Until a user brings his own hoses and cables into a turntable's base, their way in has to be closed. It is an opening of 80 × 44 mm with 10 mm corners in a 4 mm steel plate, with an M5 thread 50 mm to each side of its centre, on the long centreline. An electronics hood stands 60 mm from that centre on one side, and screw heads begin 32 mm above it. The piece keeps out knocks and dirt, and need not seal, because everything live behind it is sealed by itself. It should also be stiff enough to be drilled for the user's cable glands. 200 a year.

A flat lid is enough: 4 mm S235, laser cut to 116 × 56 mm and powder coated.

It laps the opening by 18 mm at the ends, where the screws are, and by 6 mm along the long edges. It stays 2 mm from the hood and 4 mm under the screw heads above. Two 5.5 mm holes, 100 mm apart, clear the M5 screws.

Thinner sheet would close the hole as well, but this lid will be drilled and will then carry glands with cables on them. At 4 mm it stays flat between its two screws, and can be cut from the same sheet as the plate it sits on.

CAD program (build123d, mm):

```python
"""Entry cover."""

from build123d import *

CLEARANCE = {3: 3.4, 4: 4.5, 5: 5.5, 6: 6.6, 8: 9, 12: 13.5, 14: 15.5, 16: 17.5}
PANEL_T = 4
ENTRY_COVER_SIZE = (116, 56)
ENTRY_SCREW_X = 50
ENTRY_HOLES = [(side * ENTRY_SCREW_X, 0) for side in (-1, 1)]


def entry_cover_outline():
    with BuildSketch() as plan:
        RectangleRounded(*ENTRY_COVER_SIZE, 6)
        with Locations(ENTRY_HOLES):
            Circle(CLEARANCE[5] / 2, mode=Mode.SUBTRACT)
    return plan.sketch


with BuildPart() as cover:
    extrude(entry_cover_outline(), amount=PANEL_T)

result = cover.part
```
